The elevator steers a 16 g aircraft in pitch. This is its skin. Positions count from the middle of the hinge line.

- It is carried by a hinge rod, 0.8 mm thick, which turns 20° each way. Light carbon ribs will be cut to suit its outline and glued on.
- Area: at least 20 cm², to work in slow flight.
- A fixed joint fills the middle, 3.2 mm to each side and 1.65 mm behind the hinge. A control horn sits on the rod out to 7.3 mm on one side.
- Bearings hold the rod's ends from 53.5 mm outward and reach 1.1 mm behind the hinge.
- Two free carbon tips trail outside the elevator: 59 mm out at 2 mm behind the hinge, 69 mm out at 19 mm.
- The actuator gives only 0.26 mN m, and the tail must stay light.
- 20 a year.

A weak actuator and a tail far behind the wings both ask for the lightest skin that can be handled. Polyester film of 23 micron weighs 32 g/m²; the 22 cm² here come to 0.07 g. A laser cuts it flat, and it stays flat, glued to the underside of rod and ribs.

The chord is 19.6 mm. The width grows from 106 mm at the hinge to 121 mm at the rear. That follows the trailing carbon tips and stays more than 4 mm inside them, so the area comes from room that is free anyway.

A notch, 16 mm wide and 2.2 mm deep, clears the joint by 0.55 mm and gives the horn its place. It is symmetrical, so the film fits either way up.

On both sides of the notch the film runs 0.4 mm ahead of the hinge axis and covers the rod's full underside, for more glue. These strips end at 53.2 mm, short of the bearings.

The part in CadQuery (millimetres):

```python
"""Elevator film."""

import cadquery as cq

TAIL_ROD_D = 0.8
FILM_T = 0.023
FILM_GLUE = 0.02
STAB_HALF = 55.3
TIP_SOCKET = 1.8
ELEVATOR_CHORD = 19.6
ELEVATOR_HALF = 60.6
ELEVATOR_NOTCH = (8, 2.2)


def mirrored(points):
    return [(-p[0], *p[1:]) for p in points]


STAB_HEM_TO = STAB_HALF - TIP_SOCKET - 0.3
TAB_Y = -TAIL_ROD_D / 2  # the tabs reach this far past the rod's line

half = [
    ELEVATOR_NOTCH,
    (ELEVATOR_NOTCH[0], TAB_Y),
    (STAB_HEM_TO, TAB_Y),
    (STAB_HEM_TO, 2),
    (ELEVATOR_HALF, ELEVATOR_CHORD),
]

result = (
    cq.Workplane("XY")
    .workplane(offset=-TAIL_ROD_D / 2 - FILM_GLUE)
    .polyline(half + mirrored(half)[::-1])
    .close()
    .extrude(-FILM_T)
)
```
